Twenty times a year a positioner needs an upright wall that carries its tilt gearbox, from which table and workpiece overhang. With the tilt axis as datum, the gearbox has a body of 370 mm that passes through the wall, a flange of 440 mm that bears on its front, and twelve M12 screws on a 405 mm circle, the first at 15°; the wall stands on a foot 454.6 mm below, meets a roof 242.3 mm above and side plates with outer faces at ±232 mm, all welded, and two stop blocks are welded to its front from 170 mm up, at ±210 mm. It takes 14 kN·m of overturning and a peak torque of 7.8 kN·m, and the swinging cradle passes 69 mm in front of the gearbox's seat.

Welding pulls the wall out of flat, and the gearbox needs a true face and bore. So the plate is welded in first and its seats are milled afterwards.

It starts as 31.75 mm S235 with a 364 mm hole. A round face of 444 mm is then cut 2 mm deep, and the hole is bored to 370 mm with a 0.8 mm lead-in. Only the flange's seat is faced: the corners keep their full thickness, and the stop blocks sit there. Four 8.5 mm holes hold the work to the machine's table.

Overturning puts 4 x 14,000 / (12 x 0.405) = 11.5 kN on the worst screw, or 137 N/mm² in an M12. The remaining 29.75 mm gives the threads more than two diameters of depth. Beside the bore, 47 mm of plate is left at each edge.

The model, in CadQuery:

```python
"""Head front."""

import cadquery as cq

HEAVY = 12.7
SLAB = 25.4
SKIM = 2  # stock on a face that is milled after welding
LEAD = 0.8  # lead-in chamfer of a seat
# hollow cycloidal gearbox 320C with offset input, 81 to 1, 3136 N m
TILT_GEAR_OD = 440
TILT_GEAR_BODY = 370
TILT_GEAR_PCD = 405
TILT_GEAR_N = 12
TILT_GEAR_M = 12
HOLD_D = 8.5  # holes by which a heavy piece is screwed to the machine's table
TILT_Z = 1400
THICK = 31.75  # plates that carry a reducer
TILT_HEAD_HALF = 232
TILT_HEAD_TOP = 1655
COLUMN_TOP = 920

TILT_HEAD_FLOOR = COLUMN_TOP + SLAB
TILT_HEAD_Z = (TILT_HEAD_FLOOR - TILT_Z, TILT_HEAD_TOP - HEAVY - TILT_Z)
HEAD_HOLES = [(x, y) for x in (-170, 170) for y in (-400, 205)]

front = (
    cq.Workplane("XY", origin=(0, 0, SKIM))
    .moveTo(0, sum(TILT_HEAD_Z) / 2)
    .rect(2 * TILT_HEAD_HALF, TILT_HEAD_Z[1] - TILT_HEAD_Z[0])
    .extrude(-THICK)
    .pushPoints([(0, 0)])
    .cboreHole(TILT_GEAR_BODY, TILT_GEAR_OD + 4, SKIM)
)

# lead-in of the reducer's seat
front = (
    front.edges("%CIRCLE")
    .filter(lambda e: abs(e.radius() - TILT_GEAR_BODY / 2) < 0.1 and abs(e.Center().z) < 0.1)
    .chamfer(LEAD)
)

result = (
    front.copyWorkplane(cq.Workplane("XY", origin=(0, 0, SKIM)))
    .pushPoints(HEAD_HOLES)
    .hole(HOLD_D)
    .copyWorkplane(cq.Workplane("XY", origin=(0, 0, SKIM)))
    .polarArray(TILT_GEAR_PCD / 2, 180 / TILT_GEAR_N, 360, TILT_GEAR_N)
    .hole(TILT_GEAR_M)
)
```
